- Job: connects one live bus bar to a lead in a plug-in motor starter unit.
- Datum: centre of the pocket floor; x across the bar, y up along it, z toward the bus.
- Bar: 6.35 mm thick, up to 2 mm off centre in x, gripped about 30 mm above the floor with about 40 N a side.
- Pocket: 21.8 mm wide, 21.5 mm long. The part must slide at least 2 mm along y and rock about 3°.
- A fixed keeper 4 mm wide crosses the pocket's middle along y, from z = 2.2 to 9.8 mm, and traps the part.
- Lead socket: hexagon 8 mm across flats, 14 mm long, lying on a flat from y = 24 to 38 mm. The way out to it is 10.4 mm wide and 2.2 mm high.
- Shroud: 26 mm wide inside, 37.8 mm high.
- 27 A continuous, warm, plugged in and out.
- 9,000 a year.

The part has to be spring and conductor at once, and keep its grip when warm. Copper would relax, so I stamp it from 1.6 mm beryllium copper and tin it.

It is a U, 21 mm wide at the base and 19 mm along the bar, which leaves 2.5 mm of float. Under the keeper the 1.6 mm base has 0.6 mm to lift, and that lets it rock. The arms close to a 4.6 mm gap, so the bar spreads each by 0.88 mm. Arm and base together give about 0.019 mm per newton, hence about 45 N. The stress at the root is 45 × 29 / 8.1 = 160 MPa.

The lips flare to 11.6 mm inside, so a bar 2 mm off centre still enters (6.35 + 4 = 10.35 mm). A tab 9 mm wide runs out to 38 mm for the socket. Its 14.4 mm² carries 27 A at 1.9 A/mm².

The model, in build123d:

```python
"""Stab jaw."""

from build123d import *

JAW_T = 1.6
JAW_W = 19
JAW_BASE = 21
JAW_GAP = 4.6
JAW_MOUTH = 13
JAW_KNEE, JAW_GRIP, JAW_H, JAW_TAB_W, JAW_TAB = 12, 30, 37, 9, 38


def outline(*corners):
    """A polygon; a corner (u, v, radius) is rounded."""
    if sum(a[0] * b[1] - a[1] * b[0] for a, b in zip(corners, corners[1:] + corners[:1])) < 0:
        corners = corners[::-1]
    with BuildSketch() as sketch:
        Polygon(*[corner[:2] for corner in corners], align=None)
        for u, v, *radius in corners:
            if radius and radius[0]:
                fillet(sketch.vertices().sort_by_distance((u, v, 0))[0], radius[0])
    return sketch.sketch


def left_half(corners):
    return [(-u, *rest) for u, *rest in reversed(corners)]


def rect(u0, u1, v0, v1, radius=0):
    return outline((u0, v0, radius), (u1, v0, radius), (u1, v1, radius), (u0, v1, radius))


def folded(thickness, *path, radius=None):
    """The section of a bent strip, from the corners of its middle line; a corner (u, v, radius) has an inner radius of its own."""
    points, radii = [Vector(p[:2]) for p in path], [p[2] if p[2:] else radius or thickness for p in path]
    ways = [(b - a).normalized() for a, b in zip(points, points[1:])]
    left, right = [], []
    for point, inner, before, after in zip(points, radii, ways[:1] + ways, ways + ways[-1:]):
        mitre = Vector(-before.Y - after.Y, before.X + after.X) * (thickness / 2 / (1 + before.dot(after)))
        turn = before.cross(after).Z
        for side, sign in ((left, 1), (right, -1)):
            corner = point + mitre * sign
            side.append((corner.X, corner.Y, 0 if abs(turn) < 1e-6 else inner + thickness * (turn * sign < 0)))
    return outline(*left, *reversed(right))


def pad(sketch, start, end, on=Plane.XY, draft=0, mode=Mode.ADD):
    """Extrudes a sketch between two coordinates of the axis square to its plane; draft narrows it toward the end."""
    if on == Plane.XZ:
        start, end = -start, -end
    prism = extrude(sketch, abs(end - start), taper=draft, mode=Mode.PRIVATE)
    add(on.offset(start).location * (prism if end > start else prism.mirror(Plane.XY)), mode=mode)


arm = [((JAW_BASE - JAW_T) / 2, JAW_T / 2), ((JAW_BASE - JAW_T) / 2, JAW_KNEE), ((JAW_GAP + JAW_T) / 2 - 0.4, JAW_GRIP), (JAW_MOUTH / 2, JAW_H)]
with BuildPart() as jaw:
    pad(folded(JAW_T, *left_half(arm), *arm, radius=2 * JAW_T), -JAW_W / 2, JAW_W / 2, Plane.XZ)
    fillet([edge for edge in jaw.edges() if abs(edge.center().Z - JAW_H) < 0.01], 3)
    pad(rect(-JAW_TAB_W / 2, JAW_TAB_W / 2, 0, JAW_TAB, 1.5), 0, JAW_T)

result = jaw.part
```
